- This shaft lies across a mobile robot. The body stands on it, and it ties two wheel brackets and two castor levers into one rocking frame.
- All positions are from the shaft's middle, on both sides.
- Levers: 14 mm thick, centred at 63 mm, 16 mm bores.
- Plain polymer bushes: 16 mm bore, from 127.8 to 139.8 mm; they turn 3° each way on the shaft.
- Wheel brackets: 14 mm bores, 20 mm long, inner faces at 140 mm.
- Levers and brackets are located by 5 x 5 x 12 mm keys, all facing the same way, so that both wheels stay in line.
- Loads: up to 100 N on a bush; up to 9 N m of twist between a bracket and a lever.
- Indoors, grit and a little moisture, no lubrication.
- 40 a year.

Two things matter here: the four keyways must line up, and the surface must not wear dry polymer bushes. I turn the shaft from 303 stainless, mill all four keyways in one holding, and grind it where the bushes run.

It is 320 mm long. The middle 280 mm is 16 mm across with 0.05 mm of running play, and 20 mm at each end steps down to 14 mm. The shoulders stop the brackets at 140 mm and so set the distance between the wheels, without spacers or measuring. The smaller ends also pass freely through bushes and levers during assembly.

Strength is ample. At the 14 mm end, 9 N m gives 9,000/539 = 17 MPa of shear before the keyway's notch effect. The diameters therefore follow from the bores, not from stress.

The keyways are 3 mm deep and hold their keys by a light press. Both ends are chamfered.

CAD program (build123d, mm):

```python
"""Rocker shaft. Along z, with its four keyways in one line; the shoulders set the track."""

from build123d import *

CUT = Mode.SUBTRACT
SIDES = (-1, 1)
LEAD_IN = 0.5
SHEET = 2
WHEEL_W = 30
TRACK = 360
SHAFT_D = 14
SHAFT_SHOULDER = 13
SHAFT_PLAY = 0.02
KEY = 5
KEY_L = 12
KEY_GRIP = 0.02
KEYWAY_SHAFT = 3
HUB_BOSS = (30, 2)
GEARBOX_Y = TRACK / 2 - WHEEL_W / 2 - HUB_BOSS[1] - SHAFT_SHOULDER
BRACKET_T = 10
SPAN = 54  # from the middle to the inner face of the sheet that each lever lies against
PIVOT_D = 16
PIVOT_PLAY = 0.05
PIVOT_HUB_L = 20
PIVOT_L = 2 * (GEARBOX_Y + BRACKET_T)
PIVOT_SHOULDER = PIVOT_L / 2 - PIVOT_HUB_L
LEVER_T = 14
PIVOT_KEYS = [s * y for y in (SPAN + SHEET + LEVER_T / 2, PIVOT_SHOULDER + PIVOT_HUB_L / 2) for s in SIDES]
PIVOT_KEY_SEATS = [Plane(((SHAFT_D if abs(z) > PIVOT_SHOULDER else PIVOT_D) / 2 - KEYWAY_SHAFT, 0, z), x_dir=(0, 0, 1), z_dir=(1, 0, 0)) for z in PIVOT_KEYS]

with BuildPart() as part:
    Cylinder((SHAFT_D - SHAFT_PLAY) / 2, PIVOT_L)
    chamfer(part.edges().filter_by(GeomType.CIRCLE), LEAD_IN)
    Cylinder((PIVOT_D - PIVOT_PLAY) / 2, 2 * PIVOT_SHOULDER)
    with BuildSketch(*PIVOT_KEY_SEATS):
        SlotOverall(KEY_L, KEY - KEY_GRIP)
    extrude(amount=KEY, mode=CUT)

result = part.part
```
